The large screwed covers of a sealed cabinet are 1.5 mm steel sheet and bow between their screws, which stand in rows 650 mm apart, at the middle and at 650 mm above and below it. A foam strip 10 mm wide runs down each upright edge, from 343 mm off the cover's centre line outward, and pushes back with about 0.36 N per mm of length when squeezed by 1.5 mm; most of that squeeze must remain between the screws. This part backs the sheet beside the strip, inside a frame opening that is 1,410 mm high and reaches 340 mm from the centre line (334 mm at some screw heads), with 33 mm of free depth behind the cover (30 mm at the ends of an earth bar); 1,800 are used a year.

What counts here is stiffness for little mass, so I use height instead of thickness: a channel of 0.8 mm DC01, laser cut and bent twice. Its web stands 28 mm high, inside the 30 mm that the earth bar leaves. A 12 mm foot gives room for spot welds to the cover, and a 5 mm lip stiffens the free edge.

The section has about 3,400 mm⁴. Over two spans of 650 mm, the foam's 0.36 N/mm bends it by 0.0054 x 0.36 x 650⁴ / (210,000 x 3,400), or about 0.5 mm. Some 1 mm of the 1.5 mm squeeze is left.

The foot points to the cover's middle, so the web can stand close to the foam, where the load is. The length is 1,404 mm, which leaves 3 mm at each end of the frame opening. The channel is powder coated together with its cover.

The model, in build123d:

```python
"""Upright stiffener, lying along x about its middle. The foot's underside, on z = 0, meets the cover; the web's outside, on y = 0, faces the foam."""

from build123d import *

FRAME_H = 1590
CHANNEL_H = 90
OPENING_Z = FRAME_H / 2 - CHANNEL_H  # half the height of the frame opening
RIB_T, RIB_H, RIB_FOOT, RIB_LIP = 0.8, 28, 12, 5  # a frame of light channels inside each cover keeps the seal squeezed between the screws
RIB_Z = OPENING_Z - 3


def folded(path, thickness, radius):
    """Section of a bent sheet: path is its middle line, radius the inner bend radius."""
    with BuildSketch() as section:
        with BuildLine():
            FilletPolyline(*path, radius=radius + thickness / 2)
        trace(line_width=thickness)
    return section.sketch


def prism(sketch, start, end, plane=Plane.XY, draft=0):
    """The sketch drawn out along the plane's normal; with draft it narrows toward end."""
    with BuildPart() as solid:
        for face in sketch.faces():
            face = face if face.normal_at().Z * (end - start) > 0 else -face
            extrude(plane.offset(start) * face, abs(end - start), taper=draft)
    return solid.part


length = 2 * RIB_Z

t = RIB_T / 2
with BuildPart() as stiffener:
    add(prism(folded([(-RIB_FOOT, t), (-t, t), (-t, RIB_H - t), (-RIB_LIP, RIB_H - t)], RIB_T, RIB_T), -length / 2, length / 2, Plane.YZ))

result = stiffener.part
```
